- Turns air pressure into thrust on two parallel rods, and also guides their inner ends.
- Barrel: laminate, 26.99 mm bore, greased for life.
- Stops: flat faces 32.82 mm apart. The piston must travel 19.05 mm between them.
- Rods: 6.32 mm across, 10.72 mm apart about the centre, tapped 8-32 to 9.1 mm deep. Their end faces sit 6.15 mm from the piston's rear face. High-strength retaining compound fills the gap round each rod in its seat: it holds the rod, and seals the screw hole that would otherwise let air through the piston.
- Screws: 8-32 × 1/2 in with 82° countersunk heads 9.12 mm across, entering from the rear. Nothing may stand proud there.
- Seal: one O-ring, 21.89 × 2.62 mm.
- Loads: 789 N of air thrust at 200 psi, and an estimated 3.1 kN on the two rods when the payload strikes a stop.
- Speed up to 300 mm/s; 1,200 a year.

The stops and the stroke fix the length: 32.82 - 19.05 = 13.77 mm. That suits a piston that is also a bearing, as it leaves a land on each side of the seal.

I turn it from 303 stainless, which machines freely and needs no coating on the lands, to 26.84 mm for 0.15 mm of clearance. The groove's floor is 22.48 mm across, so the ring stretches by 2.7% and is squeezed by 14%. The groove lies 3.2 mm from the rod side, which leaves 7.0 mm of rim behind it as the longer land.

The rod seats are reamed to 6.35 mm, 7.62 mm deep, in one set-up so that their spacing holds. They pass inside the groove with 2.7 mm of wall. From the rear, 82° countersinks 9.4 mm across sink the screw heads 0.16 mm and leave a 3.2 mm web below the cone for the screws to clamp.

The part in build123d (millimetres):

```python
"""Piston."""

from build123d import *

IN = 25.4
bore = 1.0625 * IN
stroke = 0.75 * IN
body_length = 2.06 * IN
edge = 0.2  # broken edges and hole mouths
lead_in = 0.3  # chamfer where one piece enters another
front_t = 0.5 * IN
rear_t = 0.69 * IN
rear_seat_depth = 0.32 * IN
boss_depth = 3.1
rod_pitch = 0.422 * IN
pad_height = 0.02 * IN
spacer_length = body_length - front_t - rear_t
piston_d = bore - 0.15
piston_length = rear_seat_depth - pad_height + spacer_length + boss_depth - stroke  # holds rod seat, web and countersink
piston_land = 0.125 * IN  # between the rod side and the groove
piston_groove_d, piston_groove_width = 0.885 * IN, 0.14 * IN
piston_seat_depth = 0.3 * IN
screw_hole_d = 4.3
sink_d, sink_angle = 0.37 * IN, 82
rod_fit_d = 0.25 * IN  # reamed rod seats: 0.03 of play at most, filled with retaining compound


def half_section(*corners):
    """A closed outline of (radius, z) corners, to revolve about Z."""
    with BuildSketch(Plane.XZ) as section:
        with BuildLine():
            Polyline(*corners, close=True)
        make_face()
    return section.sketch


def underside(z=0):
    """A face at height z that looks down; angles on it run the other way round."""
    return Plane((0, 0, z), x_dir=(1, 0, 0), z_dir=(0, 0, -1))


def chamfered_hole(d, depth=None, mouth=edge):
    CounterSinkHole(d / 2, d / 2 + mouth, depth, counter_sink_angle=90)


rim, root = piston_d / 2, piston_groove_d / 2
groove_top = piston_length - piston_land
groove_bottom = groove_top - piston_groove_width
with BuildPart() as piston:
    revolve(half_section(
        (0, 0), (rim - lead_in, 0), (rim, lead_in), (rim, groove_bottom - edge), (rim - edge, groove_bottom),
        (root, groove_bottom), (root, groove_top), (rim - edge, groove_top), (rim, groove_top + edge),
        (rim, piston_length - lead_in), (rim - lead_in, piston_length), (0, piston_length)), Axis.Z)
    with Locations((0, 0, piston_length)), GridLocations(rod_pitch, 0, 2, 1):
        chamfered_hole(rod_fit_d, piston_seat_depth, lead_in)
    with Locations(underside()), GridLocations(rod_pitch, 0, 2, 1):
        CounterSinkHole(screw_hole_d / 2, sink_d / 2, counter_sink_angle=sink_angle)

result = piston.part
```
